Two 6003 bearings (17 x 35 x 10 mm) carry a slow upright shaft in a plain 35 mm bore. Their centres must stay 41 mm apart. Please design what keeps their outer rings at that distance.

The shaft side turns: the inner rings are 22.8 mm across at their shoulders, and a 22 mm sleeve sits between them. The upper outer ring rests against a shoulder in the bore, and a circlip holds the lower one from below. When the machine is lifted, a brush disc of about 3.25 kg hangs on this stack; allow 100 N with a jolt. The place is sealed and dry. It is pushed in by hand together with shaft and bearings. We need 80 a year.

Bearings 10 mm wide with centres 41 mm apart leave a gap of 31 mm, and that is the length. The part is a plain sleeve, turned from 6061-T6 tube, so there is little to bore out.

The outside is 34.8 mm, 0.2 mm under the housing's bore, so it slides in with the shaft and leaves the locating to the bearings. The bore is 30 mm. That keeps the end faces on the outer rings and leaves 4 mm all round to the turning sleeve inside.

The wall is then 2.4 mm. After the 0.3 mm chamfers each end still has about 180 mm² of face, so 100 N presses with less than 1 MPa. Nothing here asks for steel.

The part in CadQuery (millimetres):

```python
"""Outer spacer."""

import cadquery as cq

MAIN_BEARING = (17, 22.8, 35, 10)  # 6003-2RS: bore, over the inner ring, outside, width
BEARING_SPAN = 41

OUTER_SPACER = (30, MAIN_BEARING[2] - 0.2, BEARING_SPAN - MAIN_BEARING[3])


def sleeve(bore, outside, length, edge=0.3):
    return (
        cq.Workplane("XY")
        .circle(outside / 2)
        .circle(bore / 2)
        .extrude(length)
        .faces("<Z or >Z")
        .edges()
        .chamfer(edge)
    )


result = sleeve(*OUTER_SPACER)
```
